Four weights, spaced round a 40 mm sleeve, close a kart's driver pulley by centrifugal force. Heights are from the sheave's flat belt face.

- Below: the sheave's back, an 18° cone, 3.2 mm high at 21 mm radius and rising outward.
- Above: a drum's 30° cone, 31.1 mm high at 31 mm radius and falling outward.
- Two ring springs hold the four in: coil 11.5 mm at radius 38.8, height 18.3; coil 8 mm at radius 32, height 25.7.
- Guide: a radial fin 2.5 mm thick and up to 20 mm high, with weld flash up to 1.5 mm at its foot. At full travel, 14.4 mm outward, only its low end is still in the weight.

Each needs about 80 g, centred near 25 mm radius. 200,000 a year; dies open in one straight pull.

The space is small for 80 g. Aluminium would give only about 34 g in this shape, so the weight is die-cast zinc, at 83 g, and tumbled.

It is a quarter ring that fits the sleeve, with 0.4 mm between neighbours. Its lower face slopes 18° and its upper 30°, so it bears on both cones as it wedges outward. A toe reaches under the larger spring to 38.5 mm radius, and stepped grooves seat both springs.

The guide slot is 2.9 mm wide, 0.2 mm clear on each side of the fin. Its mouth flares about 0.7 mm a side, to lead the fin back in after full travel. The slot's foot is chamfered to clear the weld flash.

Three slots cored from the inner face break up the thick middle, so the casting cools more evenly. Slots and grooves all open along one radial pull.

The part in FreeCAD (millimetres):

```python
"""Weight."""

import FreeCAD as App
import Part
from FreeCAD import Vector
from math import cos, hypot, radians, sin, tan

sheet = 2
stout = 3  # the sheave's thickness; the drum is of the thinner sheet above
steep = tan(radians(18))
belt_w, belt_t, belt_z = 19, 10, 33  # the belt's width, thickness and place; belt_z, slider_z and drum_z are heights from the engine's mounting face
driver_flat = 21
side_play = 1
idler_d = 29
idle_r = idler_d / 2 + belt_t + 0.1
slider_z = belt_z + belt_w + side_play - (idle_r - driver_flat) * steep
drum_crease = 47
drum_z = 76
cone = tan(radians(30))
sleeve_d = 40
guide_top = 20
weight_r, weight_lip, weight_toe, weight_gap, slot_w = 31, 33.8, 38.5, 0.4, 2.9
flare_l, flare_angle, slot_chamfer = 2, 20, 1.5  # the slot's mouth leads the fin in, and its foot clears the welds' flash
core_slots = ((12, 29), (19, 27), (27, 25))  # the height and outer radius of slots that part its thick section
weight_angles = (0, 90, 180, 270)
garters = {"Garter spring-1": (11.5, 1.9, 38.8, 18.3), "Garter spring-inner-1": (8, 1.2, 32, 25.7)}  # coil, wire, and the loop's radius and height


def polar(r, angle, z=0):
    return Vector(r * cos(radians(angle)), r * sin(radians(angle)), z)


def sheave_back(r):
    return (r - driver_flat) * steep + stout * hypot(1, steep) + 0.02


def on_back(r):
    """A placement on the sheave's back: y points out of the metal, and z up its slope."""
    return App.Placement(
        Vector(r, 0, sheave_back(r)),
        App.Rotation(Vector(0, 1, 0), Vector(-steep, 0, 1), Vector(1, 0, steep)),
    )


def drum_inside(r):
    return drum_z - slider_z + (drum_crease - r) * cone - sheet * hypot(1, cone) - 0.02


def rounded(points, radii):
    """A closed wire round the points, each corner rounded to its own radius, or sharp at 0."""
    corners = []
    for before, point, after, r in zip(points[-1:] + points[:-1], points, points[1:] + points[:1], radii):
        u, v = (before - point).normalize(), (after - point).normalize()
        half = u.getAngle(v) / 2
        middle = point + (u + v).normalize() * (r / sin(half) - r)
        corners.append((point + u * (r / tan(half)), middle, point + v * (r / tan(half))))
    edges = []
    for previous, corner, r in zip(corners[-1:] + corners[:-1], corners, radii):
        edges.append(Part.makeLine(previous[2], corner[0]))
        if r:
            edges.append(Part.Arc(*corner).toShape())
    return Part.Wire(edges)


def half_ring(face):
    """The face, drawn in the XZ plane, swept round the z axis through the +x side."""
    start = face.rotated(Vector(0, 0, 0), Vector(0, 0, 1), -90)
    return start.revolve(Vector(0, 0, 0), Vector(0, 0, 1), 180)


def slot_from_throat(length, angle):
    """The guide slot from its throat along x, each side widening by the angle."""
    height = 2 * (guide_top + 2)
    growth = abs(length) * tan(radians(angle))
    throat_x = sleeve_d / 2 + flare_l
    sections = []
    for x, grown in ((throat_x, 0), (throat_x + length, growth)):
        y, z = slot_w / 2 + grown, height / 2 + grown
        points = [Vector(x, -y, -z), Vector(x, y, -z), Vector(x, y, z), Vector(x, -y, z)]
        sections.append(rounded(points, [1 + grown] * 4))
    return Part.makeLoft(sections, True, True)


def weight_room():
    """A weight's share of the room round the sleeve, on the +x side, less its core slots and the flared mouth of its guide slot."""
    half, inner = 180 / len(weight_angles), sleeve_d / 2 + 0.02
    apex = Vector(weight_gap / 2 / sin(radians(half)), 0, 0)
    wedge = Part.makePolygon([apex, apex + polar(150, -half), apex + polar(150, half), apex])
    # the cylinder's seam is turned to the -x side, clear of the weight
    sleeve = Part.makeCylinder(inner, 100).rotated(Vector(0, 0, 0), Vector(0, 0, 1), 180)
    room = Part.Face(wedge).extrude(Vector(0, 0, 100)).cut(sleeve)
    for z, r in core_slots:
        points = [
            Vector(inner - 1, 0, z - 1.6),
            Vector(r, 0, z - 1.05),
            Vector(r, 0, z + 1.05),
            Vector(inner - 1, 0, z + 1.6),
        ]
        core = Part.Face(rounded(points, [0, 1, 1, 0]))
        room = room.cut(half_ring(core))
    return room.cut(slot_from_throat(-flare_l - 1, flare_angle))


inner, relief = sleeve_d / 2, sleeve_d / 2 + 3
(_, _, _, low_z), (high_d, _, high_r, high_z) = garters.values()
ledge = high_z - high_d / 2
outline = [
    (inner, sheave_back(relief) - 0.3),
    (relief, sheave_back(relief)),
    (weight_toe, sheave_back(weight_toe)),
    (weight_toe, low_z),
    (weight_lip, low_z),
    (weight_lip, ledge - 0.1),
    (high_r, ledge),
    (weight_r, high_z),
    (weight_r, drum_inside(weight_r)),
    (relief, drum_inside(relief)),
    (inner, drum_inside(relief) + 0.1),
]
profile = Part.Face(Part.makePolygon([Vector(x, 0, z) for x, z in outline + outline[:1]]))
for d, _, r, z in garters.values():
    coil = Part.makeCircle(d / 2, Vector(r, 0, z), Vector(0, 1, 0))
    profile = profile.cut(Part.Face(Part.Wire(coil)))

foot_r = slot_w / 2 + slot_chamfer
diamond = [(foot_r, 0), (0, foot_r), (-foot_r, 0), (0, -foot_r), (foot_r, 0)]
foot = Part.Face(Part.makePolygon([Vector(x, y, -weight_r) for x, y in diamond])).extrude(Vector(0, 0, 2 * weight_r))
foot.Placement = on_back(inner)

weight = half_ring(profile).common(weight_room()).cut(slot_from_throat(weight_r, 1)).cut(foot)

result = weight
Part.show(result)
```
